- Cushions the closure of a walking exoskeleton's chest band, where two straps, hook tape and rough edges would press on the wearer.
- Datum: the wearer's middle plane and the hip axis.
- It is sewn to the back of the inner strap, which lies 105.5 mm ahead of the axis and is flat to 82 mm on either side of the middle. Beyond that the band curves back, with an inner radius of 93.5 mm on the left and 88.5 mm on the right.
- The band is 104 mm high, centred 218 mm above the axis. The inner strap's free end lies about 124 mm right of the middle.
- It takes up to 920 N, spread over the chest, and rubs on clothing for hours.
- One for each frame, 50 a year.

A plain piece of 5 mm padded fabric does this job. It is cut flat and takes its curve from the strap it is sewn to, so it needs no forming.

It has to cover the inner strap's free end, where an edge would dig in. Its flat middle is 164 mm wide; each side then follows the band round by 22° and runs straight, for 9 mm on the left and 19 mm on the right. With 9 mm on the right too, it would stop flush with the strap's free end, with nothing over, and the chest could bulge round it onto that edge; the other 10 mm lie past it. Cut out, the pad is about 260 mm long and reaches some 125 mm to the left and 133 mm to the right.

At 130 mm it is higher than the band. Centred 207 mm above the hip axis, it stands 2 mm over the band's upper edge and 24 mm under the lower one, so neither edge touches the wearer. Only the 104 mm that the strap backs carry load: spread over 25 × 10.4 cm, 920 N press with 3.5 N/cm². The corners are rounded to 5 mm.

The model, in CadQuery:

```python
"""Chest pad. The origin lies in the wearer's middle plane, 207 mm straight above the hip axis; -y is forward, +x is his left."""

import math
import cadquery as cq


def polar(radius, angle):
    return radius * math.cos(math.radians(angle)), radius * math.sin(math.radians(angle))


STRAP_T = 3
SHELL_T = 3
TAPE_T = 2
INNER_PAD_T = 5
WING_X = 174
BAND_FRONT = -112
BAND_R = 95
CHEST_PAD_W = 254
CHEST_PAD_H = 130
END_COVER = 10  # the right end runs on so far past the inner strap's free end


def bends(path):
    """For each corner of a path: where its arc starts and ends, the ways in and out, its radius and its angle (left is +)."""
    found = []
    for a, b, c in zip(path, path[1:], path[2:]):
        corner = cq.Vector(*b[:2])
        u, v = (corner - cq.Vector(*a[:2])).normalized(), (cq.Vector(*c[:2]) - corner).normalized()
        angle = math.atan2(u.cross(v).z, u.dot(v))
        reach = b[2] * math.tan(abs(angle) / 2)
        found.append((corner - u * reach, corner + v * reach, u, v, b[2], math.degrees(angle)))
    return found


def left_of(way):
    return cq.Vector(-way.y, way.x)


def beside(path, by):
    """The path that runs `by` to the left of this one."""
    turns = bends(path)
    first = cq.Vector(*path[0][:2]) + left_of(turns[0][2]) * by
    last = cq.Vector(*path[-1][:2]) + left_of(turns[-1][3]) * by
    middle = [
        (cq.Vector(*p[:2]) + left_of(u + v) * (by / (1 + u.dot(v))), r - by * math.copysign(1, angle))
        for p, (_, _, u, v, r, angle) in zip(path[1:], turns)
    ]
    return [(p.x, p.y, r) for p, r in [(first, 0), *middle, (last, 0)]]


def curl(x, y, heading, radius, angle, tail):
    """The end of a path: from (x, y) it turns by `angle` and runs out straight."""
    reach = radius * math.tan(math.radians(abs(angle) / 2))
    (dx, dy), (ex, ey) = polar(reach, heading), polar(reach + tail, heading + angle)
    return [(x + dx, y + dy, radius), (x + dx + ex, y + dy + ey, 0)]


def trail(outline, path):
    """Draws on along the lines and arcs of a path."""
    for start, end, *_ in bends(path):
        outline = outline.lineTo(start.x, start.y).tangentArcPoint((end.x, end.y), relative=False)
    return outline.lineTo(*path[-1][:2])


def strip(path, thickness):
    """The section of a sheet that is bent along a path."""
    a, b = beside(path, thickness / 2), beside(path, -thickness / 2)
    outline = trail(cq.Workplane("XY").moveTo(*b[0][:2]), b).lineTo(*a[-1][:2])
    return trail(outline, a[::-1]).close()


LAP = STRAP_T + TAPE_T
BAND_X = WING_X + (SHELL_T + STRAP_T) / 2
BAND_FRONTS = {-1: BAND_FRONT, 1: BAND_FRONT + LAP}  # the right strap laps 250 mm over the left; the band can be taken in or let out by 120 mm


def band_end(side, width):
    """Along one strap's corner, from the front to where the band is so wide."""
    flat = BAND_X - BAND_R
    angle = side * round(math.degrees(math.asin((width / 2 - flat - 9) / BAND_R)))
    return curl(side * flat, BAND_FRONTS[side], 90 - 90 * side, BAND_R, angle, 9)


def across_chest(width):
    """The stretch of the outer strap that is so wide, seen from the front."""
    return band_end(-1, width)[::-1] + beside([(0, BAND_FRONTS[1], 0), *band_end(1, width)], -LAP)[1:]


CHEST_PAD_PATH = beside(across_chest(CHEST_PAD_W), LAP + (STRAP_T + INNER_PAD_T) / 2)
tip, bend = (cq.Vector(*p[:2]) for p in CHEST_PAD_PATH[:2])  # of the right end
tip = tip + (tip - bend).normalized() * END_COVER
path = [(tip.x, tip.y, 0), *CHEST_PAD_PATH[1:]]
thickness = INNER_PAD_T
width = CHEST_PAD_H
corner = 5

result = (
    strip(path, thickness)
    .extrude(width / 2, both=True)
    .faces("<X or >X")
    .edges("not |Z")
    .fillet(corner)
)
```
